We need the foot of a small desk robot arm, 100 a year. It stands free indoors or is screwed to a board.

Datum: centre of the underside, z up.
- **Board:** four 3 mm countersunk screws on a 140 mm circle, on the x and y axes.
- **Servo horn, fixed from below:** double arm along ±y, 18.5 mm reach, 4 mm wide at the tips, 1.5 mm thick. Its 7 mm hub rises 3.7 mm from the horn's underside. Two 2 mm self-tapping screws at 12 mm radius; heads 0.5 mm high. The yaw screw, an M2 on the z axis, is then driven from below and holds the horn to the servo's shaft; its head is 4 mm wide and 0.5 mm high.
- **Servo above:** its collar turns on the z axis, 4.2 mm above the horn's underside. It must run 0.3 mm over your top face and bear there when the arm tilts.

The arm and its load weigh 93 g, with their centre up to 95.5 mm off the axis when it stands free, at any heading. Yaw torque is 0.18 N m at stall. Stay within 170 mm square.

Standing free is the hard part. A 120 mm disc tips at 60 mm. Printed solid in PLA, the base weighs about 56 g, so the common centre of mass is 93 x 95.5/149 = 59.6 mm out. That only just holds and needs a test. Windows between four 20 mm spokes save filament; closing them is the reserve.

At 5 mm thick, the horn's underside lies at z = 5 + 0.3 - 4.2 = 1.1 mm, which keeps the screw heads 0.6 mm off the table. The recess is 2.6 mm deep, with 0.15 mm of play round the horn. The 2.4 mm web above it takes the screws in 1.6 mm pilots.

It prints on its underside, so the recess roof is a bridge. That roof sets the servo's height, so it is bridged in thin strands that don't sag, and shallow slots let the pilots start cleanly. The hub seat is drilled to 7.1 mm. Four tapered ears carry the board screws.

CAD program (CadQuery, mm):

```python
"""Base."""

from math import acos, cos, radians, sin
import cadquery as cq

SERVO_UP = 6.8
COLLAR_H = 4
COLLAR_TOP = SERVO_UP + COLLAR_H
SPLINE_H = 3
SPLINE_TOP = COLLAR_TOP + SPLINE_H
HORN_HUB_D, HORN_TIP_D, HORN_REACH = 7, 4, 18.5
HORN_T = 1.5
HORN_WEB = 1.2
HORN_SCREW_R = 12  # this hole is sold at 1 mm and drilled out for its screw at assembly
HORN_TOP = SPLINE_TOP + HORN_WEB
HORN_PLAY = 0.15
PILOT_D = 1.6
LEAD_IN = 0.3
BRIDGE_STEP = 0.2  # a slot one layer deep lets a printed hole start in a bridged roof
BASE_D, BASE_T, BASE_CHAMFER = 120, 5, 2.5
WINDOW_D, HUB_D, SPOKE_W, WINDOW_EDGE = 90, 40, 20, 0.3
FOOT_PCD, FOOT_R, FOOT_TAPER = 140, 7.2, 22
FOOT_HOLE, FOOT_SINK = 3.4, 7.2
THRUST_PLAY, HUB_SEAT_D = 0.3, 7.1  # with the yaw screw tight, the collar still runs clear of a web that prints thick
YAW_HORN_Z = BASE_T + THRUST_PLAY + COLLAR_TOP - HORN_TOP  # underside of the yaw horn


def tapered(big_d, small_d, length):
    """Two circles, the small one at x = length, joined by their tangents."""
    slope = acos((big_d - small_d) / 2 / length)
    (small_x, small_y), (big_x, big_y) = [
        (x + d / 2 * cos(slope), d / 2 * sin(slope)) for x, d in ((length, small_d), (0, big_d))
    ]
    return (
        cq.Workplane("XY")
        .moveTo(small_x, small_y)
        .lineTo(big_x, big_y)
        .threePointArc((-big_d / 2, 0), (big_x, -big_y))
        .lineTo(small_x, -small_y)
        .threePointArc((length + small_d / 2, 0), (small_x, small_y))
        .close()
    )


def horn_outline(play=0, reach=HORN_REACH):
    return tapered(HORN_HUB_D + 2 * play, HORN_TIP_D + 2 * play, reach - HORN_TIP_D / 2)


def double_horn(height):
    """Both arms of the horn, along Y."""
    horn = horn_outline(HORN_PLAY).extrude(height)
    return horn.rotate((0, 0, 0), (0, 0, 1), 90).union(horn.rotate((0, 0, 0), (0, 0, 1), 270))


def make_base():
    foot_root = FOOT_PCD / 2 - WINDOW_D / 2
    foot = (
        tapered(2 * (FOOT_R + foot_root * sin(radians(FOOT_TAPER))), 2 * FOOT_R, foot_root)
        .extrude(BASE_T)
        .translate((WINDOW_D / 2, 0, 0))
    )
    base = cq.Workplane("XY").circle(BASE_D / 2).extrude(BASE_T)
    for angle in (0, 90, 180, 270):
        base = base.union(foot.rotate((0, 0, 0), (0, 0, 1), angle))
    base = base.faces(">Z").edges().chamfer(BASE_CHAMFER)

    # Four windows between the spokes
    spokes = (
        cq.Workplane("XY")
        .rect(BASE_D, SPOKE_W)
        .extrude(BASE_T)
        .union(cq.Workplane("XY").rect(SPOKE_W, BASE_D).extrude(BASE_T))
    )
    windows = cq.Workplane("XY").circle(WINDOW_D / 2).circle(HUB_D / 2).extrude(BASE_T).cut(spokes)
    base = base.cut(windows)
    window_edges = [edge for window in base.faces(">Z").val().innerWires() for edge in window.Edges()]
    base = base.newObject(window_edges).chamfer(WINDOW_EDGE)

    # Bench holes for 3 mm countersunk screws
    base = (
        base.faces(">Z")
        .workplane(origin=(0, 0, BASE_T))
        .polarArray(FOOT_PCD / 2, 0, 360, 4)
        .cskHole(FOOT_HOLE, FOOT_SINK, 90)
    )

    # Recess for the SG90 double horn
    base = base.cut(double_horn(YAW_HORN_Z + HORN_T))
    base = (
        base.faces("<Z")
        .edges(cq.selectors.BoxSelector((-HORN_HUB_D, -HUB_D / 2, -0.1), (HORN_HUB_D, HUB_D / 2, 0.1)))
        .chamfer(LEAD_IN)
    )

    # Close seat for the horn's hub, and pilots for its screws
    base = (
        base.faces(">Z")
        .workplane(origin=(0, 0, BASE_T))
        .hole(HUB_SEAT_D)
        .pushPoints([(0, HORN_SCREW_R), (0, -HORN_SCREW_R)])
        .hole(PILOT_D)
    )
    bridge_h = YAW_HORN_Z + HORN_T + BRIDGE_STEP
    slots = (
        cq.Workplane("XY")
        .pushPoints([(0, HORN_SCREW_R), (0, -HORN_SCREW_R)])
        .rect(HORN_HUB_D, PILOT_D + 0.1)
        .extrude(bridge_h)
    )
    return base.cut(double_horn(bridge_h).intersect(slots))


result = make_base()
```
